Holds the fixed axle of a hub-motor wheel and slides on two upright posts, as the suspension of an indoor robot. Origin: middle of its underside; x outward to the wheel, y along the robot, z up; mm.

- Posts: 12 across, at y = ±52. Each has two flanged plain bushes, 14 across and 15 long over a flange of 20 × 1, pressed in from below and above.
- Springs, 25 across, press on its top round both posts, at z = 46.
- Axle: 16 across with two level flats 14 apart, along x at z = 22.5. Its shoulder bears at x = 16; the tyre begins at x = 19.
- A cap, 56 long in y, clamps the axle from above with four M6 × 30 screws at (±8, ±18). Its underside is at z = 26.5 and must not touch the carrier; the screws reach down to z = 9.5.
- Wheel load 200 N, 44 outboard; motor torque 15 N·m peak.
- 1,000 a year.

The two bores must be parallel, or the bushes bind, and the axle seat must be square to them, or the wheel leans. I mill the carrier from 6061 bar and cut the seat and both bores in the same set-up.

The block is 32 × 134 × 46 mm. Its 32 mm width puts the outer face at the axle's shoulder. The full height keeps the bushes at the far ends of their bores, where they best resist the tilt from a wheel that stands 44 mm to one side.

The axle lies in a groove 16.1 mm wide with its floor at 15.5 mm, so the lower flat rests on it and takes the motor's torque. Round the groove a notch 57 mm long, cut down to 24.5 mm, takes the cap and leaves 2 mm under it. The screws therefore squeeze the flats and not the block.

Under the axle 15.5 mm of metal remain. Wheel load and half the motor's torque bend it with (100 N × 52 mm + 7,500 N·mm) / 1,281 mm³ = 10 MPa. The cap's screws bend it far more. Tightened to 4 N·m, each pulls with about 4,000 N·mm / (0.2 × 6 mm) = 3,300 N, and the two on each side give 6,700 N × 18 mm / 1,281 mm³ = 94 MPa. Even added up, that is 104 MPa, against a yield point of about 240 MPa for 6061-T6. The drawing must therefore limit these screws to 4 N·m; the full torque of a high-strength M6 could bend the block for good. The M6 threads are 19 mm deep, more than the screws reach. The bores are 14 H7 with a small chamfer for pressing in.

The part in build123d (millimetres):

```python
"""Wheel carrier."""

from build123d import *

WHEEL_D = 165
AXLE_D = 16
AXLE_FLATS = 14
DROOP = 18
TRAY_Z = 30
TRAY_T = 3
GUIDE_Y = 52
BUFFER_H = 8
CARRIER_W, CARRIER_L, CARRIER_H = 32, 134, 46
CLAMP_L = 56
SEAT_GROOVE = 9
CLAMP_SCREWS = (16, 36)
BUSH_D = 14
BUSH_T = 1
AXLE_Z = WHEEL_D / 2
TRAY_TOP = TRAY_Z + TRAY_T
CARRIER_Z = TRAY_TOP + BUFFER_H + DROOP + BUSH_T
UP = (Align.CENTER, Align.CENTER, Align.MIN)


def grid(across, along, x=0, y=0):
    """The four corners of a rectangle round (x, y), or its two ends if one size is 0."""
    return sorted({(x + i * across / 2, y + j * along / 2) for i in (-1, 1) for j in (-1, 1)})


def drill(spots, d, z0, z1):
    """Upright holes through the piece that is being built."""
    with Locations(*[(x, y, z0) for x, y in spots]):
        Cylinder(d / 2, z1 - z0, align=UP, mode=Mode.SUBTRACT)


def tap_drill(d):
    return {3: 2.5, 4: 3.3, 5: 4.2, 6: 5, 8: 6.8}[d]


SEAT_Z = AXLE_Z - AXLE_FLATS / 2 - CARRIER_Z
NOTCH_FLOOR = SEAT_Z + SEAT_GROOVE


def below(spots, z):
    """Upside down, as for a screw that goes in from underneath."""
    return [Location((x, y, z), (180, 0, 0)) for x, y in spots]


with BuildPart() as carrier:
    with BuildSketch():
        RectangleRounded(CARRIER_W, CARRIER_L, 6)
    extrude(amount=CARRIER_H)
    with Locations((0, 0, NOTCH_FLOOR)):
        Box(CARRIER_W, CLAMP_L + 1, CARRIER_H, align=UP, mode=Mode.SUBTRACT)
    with Locations((0, 0, SEAT_Z)):  # the axle's lower flat lies here
        Box(CARRIER_W, AXLE_D + 0.1, CARRIER_H, align=UP, mode=Mode.SUBTRACT)
    with Locations(*[(0, y, CARRIER_H) for _, y in grid(0, 2 * GUIDE_Y)]):  # H7 for the bushes
        CounterSinkHole(BUSH_D / 2, BUSH_D / 2 + 0.4, counter_sink_angle=90)
    with Locations(*below(grid(0, 2 * GUIDE_Y), 0)):
        CounterSinkHole(BUSH_D / 2, BUSH_D / 2 + 0.4, counter_sink_angle=90)
    drill(grid(*CLAMP_SCREWS), 6, NOTCH_FLOOR - 19, NOTCH_FLOOR)
    drill(grid(*CLAMP_SCREWS), tap_drill(6), 0, NOTCH_FLOOR)

result = carrier.part
```
